- Turns a pinion's rotation into the up and down travel of a microscope head.
- Datum: the lower end and the back face of the steel guide on which it lies.
- Pinion: steel, module 0.5, 16 teeth, 20 degrees, profile shift 0.5, 14 mm wide, axis 9.8 mm above the guide's face.
- Mesh point: moves between 9.5 and 59.5 mm from the lower end.
- Two M3 button-head screws, heads 5.7 mm across and 1.65 mm high, pass through rack and guide on the centre line at 4 and 76 mm.
- Two 4 mm stop pins stand 10.5 mm to one side of the centre line, at 24.5 and 84.5 mm.
- Guide: 33 mm wide, 89 mm long, its middle 1.75 mm from the rack's centre line, toward the stop pins. Screws and stop pins are placed from the rack's centre line.
- Tooth force: up to 500 N. Greased, dusty room.
- Yearly need: 3,000.

Brass C360 runs well against a greased steel pinion and cuts easily. The pinion's height fixes the rack's: 9.8 mm less 3.75 mm from the pinion's axis to the rack's tooth tips and 0.05 mm of play leaves 6 mm.

The bar is 12 mm wide. That clears the stop pins by 2.5 mm and stays inside the 14 mm pinion. With all 500 N at the tip of one tooth, the root sees 6 x 500 x 1.125 / (12 x 1.24²) = 183 MPa, below the yield of half-hard bar.

It is 80 mm long, so both screws sit beyond the working teeth. The nearer counterbore ends at 7.3 mm, and the mesh point never comes below 9.5 mm. Each counterbore is 6.5 mm across and leaves 2.5 mm of brass under the head, which puts the head 0.7 mm below the tooth roots.

The blank is sawn from bar and milled. The teeth are cut straight across, open at both sides.

CAD program (FreeCAD, mm):

```python
"""Rack."""

import math

import FreeCAD as App
import Part
from FreeCAD import Vector

BLOCK_Z = 139
PINION_Z = 42.5
MODULE = 0.5
PRESSURE_ANGLE = 20
RACK_W, RACK_H, RACK_L, RACK_SEAT, RACK_SCREWS, RACK_HOLE, RACK_BORE = 12, 6, 80, 2.5, (4, 76), 3.4, 6.5
RING_Z = 213.5
LEG_H = 84.5


def tan(degrees):
    return math.tan(math.radians(degrees))


MESH_AT = BLOCK_Z + PINION_Z - RING_Z + LEG_H

pitch = math.pi * MODULE
root, tip = (pitch / 4 + k * MODULE * tan(PRESSURE_ANGLE) for k in (-1.25, 1))

profile = [(0, 0), (0, RACK_H)]
for k in range(round(RACK_L / pitch)):
    y = MESH_AT % pitch + k * pitch
    profile += [
        (y - tip, RACK_H),
        (y - root, RACK_H - 2.25 * MODULE),
        (y + root, RACK_H - 2.25 * MODULE),
        (y + tip, RACK_H),
    ]
profile += [(RACK_L, RACK_H), (RACK_L, 0), (0, 0)]

outline = Part.makePolygon([Vector(-RACK_W / 2, y, z) for y, z in profile])
rack = Part.Face(outline).extrude(Vector(RACK_W, 0, 0))
for y in RACK_SCREWS:
    rack = rack.cut(Part.makeCylinder(RACK_HOLE / 2, RACK_H, Vector(0, y, 0)))
    rack = rack.cut(Part.makeCylinder(RACK_BORE / 2, RACK_H - RACK_SEAT, Vector(0, y, RACK_SEAT)))

result = rack
Part.show(result)
```
